Please design the middle storey of a printer's moving head. The head rides on two crossed 6 mm rods, and this piece keeps them apart and square.

Datum: the crossing point on the lower rod, x right, y rear, z up. The lower rod runs along y at z = 0, the upper along x at z = 16. Each runs in a ball bush 12 mm across and 35 long, centred on the crossing. The storeys above and below are 42 mm square, and their faces meet yours at the rods' axes. Each has a round locating hole of 4.2 at (11, -11) and a slot of 4.2 x 5.2, long along y, at (11, 11), both 2.5 deep. Four M3 screws pass at (±17, ±17), and a 6.35 mm filament tube at (-10.5, -10.5). An 8 mm bundle of loose wires at (-11, 11) is laid in from the rear with its plug on.

Each rod's drive works with 28 N, 56 N at peak. We need 100 a year.

The rods fix the height at 16 mm, and the neighbours suggest the 42 mm square. Half of each bush lies in my lower or upper face. The seats are sintered at 10.5 mm and reamed to 11.96, for the closed stack to squeeze the bushes by 0.04. They are open at both ends, and each bush is set 3.5 mm in from the outer faces. Where the reamed seats cross, 4 mm of solid remains between them.

Pegs of 4 mm stand 2 mm out of both faces. With one hole and one slot to meet, they locate the storeys without jamming if the spacing is slightly off.

The wire bundle gets an 8.4 mm bore with a 5 mm slot to the rear face, so its wires go in a few at a time. The wall between that bore and the reamed bush seats is only 0.8 mm, the thinnest place.

Crossed half-bores and pegs on two faces would need several set-ups on a mill. Sintered PA12 gives them in one piece, without a mould that 100 a year can't repay.

But sintering holds only about 0.3 mm either way, so seats sintered to size would miss their 0.04 squeeze: a bush could rattle, or hold the storeys apart. Nor could a reamer get in past end walls open only 7.5 mm for the rod. So my seats run right through to the outer faces and are sintered at 10.5 mm, which leaves 0.73 mm a side to cut. I ask the designers of the storeys above and below for the same seats. With the storeys screwed together they are then bored on a mill, 16 mm apart and square, and reamed to 11.96, and the three kept as a set. The upper seat is cut from the right and the tools stop at the left face, where the top storey's ledge hangs 1 mm into their way; the 3.5 mm beyond the bush takes the reamer's lead. Endwise only its own drag on the rod pulls a bush, but 30 °C of warmth widens the nylon 0.03 mm more than the steel and takes most of the squeeze. So a bead of epoxy in the seat, at each end of the bush and clear of the rod, keeps it in. The model below has the seats as sintered.

The same 0.3 mm can leave a peg too thick for its hole, or the 6.6 mm bore too tight for the filament tube. The pegs must be filed until they enter, and the bore drilled through at 6.6 mm in the closed stack.

The model, in build123d:

```python
"""Middle housing."""

from build123d import *

M3_CLEAR = 3.4
UPPER_Z, LOWER_Z = 361, 343  # front and rear shafts; side shafts
ROD_RISE = 17  # a head rod's axis from its sliders' shaft
UPPER_ROD_Z, LOWER_ROD_Z = LOWER_Z + ROD_RISE, UPPER_Z - ROD_RISE
HEAD = 42
HEAD_R = 3
ROD_GAP = UPPER_ROD_Z - LOWER_ROD_Z

HEAD_PILOTS, HEAD_PILOT = [(11, -11), (11, 11)], (4, 2)  # pegs on both faces of the middle storey
HEAD_BUSH_SEAT = 10.5  # as sintered; bored and reamed to 11.96 in the closed stack, which then squeezes the 12 mm bushes by 0.04
HEAD_SCREWS = [(x * 17, y * 17) for x in (-1, 1) for y in (-1, 1)]
HOT_END, LOOM_WAY = (-10.5, -10.5), (-11, 11)
BOWDEN_BORE = 6.6
LOOM_BORE = 8.4
LOOM_SLOT = 5
X, Y, Z = Vector(1, 0, 0), Vector(0, 1, 0), Vector(0, 0, 1)
LOW = (Align.CENTER, Align.CENTER, Align.MIN)
CUT = Mode.SUBTRACT


def at(origin, z=Z, x=None):
    """The place whose own z points along z."""
    return Plane(origin, x_dir=x, z_dir=z).location


def boss(d, start, way, length, mode=Mode.ADD):
    with Locations(at(start, way)):
        Cylinder(d / 2, length, align=LOW, mode=mode)


def bore(d, start, way, length):
    boss(d, start, way, length, CUT)


def holes(d, points):
    with Locations(*points):
        Circle(d / 2, mode=CUT)


def head_face():
    """The outline and through holes that all three storeys share."""
    RectangleRounded(HEAD, HEAD, HEAD_R)
    holes(M3_CLEAR, HEAD_SCREWS)
    holes(BOWDEN_BORE, [HOT_END])
    holes(LOOM_BORE, [LOOM_WAY])
    with Locations(LOOM_WAY):
        Rectangle(LOOM_SLOT, HEAD, align=(Align.CENTER, Align.MIN), mode=CUT)


def head_storey(z0, z1):
    """One slice of the head, with its share of the two ball bushes' seats."""
    with BuildSketch(Plane.XY.offset(z0)) as face:
        head_face()
    extrude(face.sketch, z1 - z0)
    for way, z in ((Y, 0), (X, ROD_GAP)):
        if z in (z0, z1):
            bore(HEAD_BUSH_SEAT, Z * z - way * HEAD / 2, way, HEAD)  # right through, for the reamer


with BuildPart() as housing:
    head_storey(0, ROD_GAP)
    for x, y in HEAD_PILOTS:
        boss(HEAD_PILOT[0], (x, y, -HEAD_PILOT[1]), Z, ROD_GAP + 2 * HEAD_PILOT[1])

result = housing.part
```
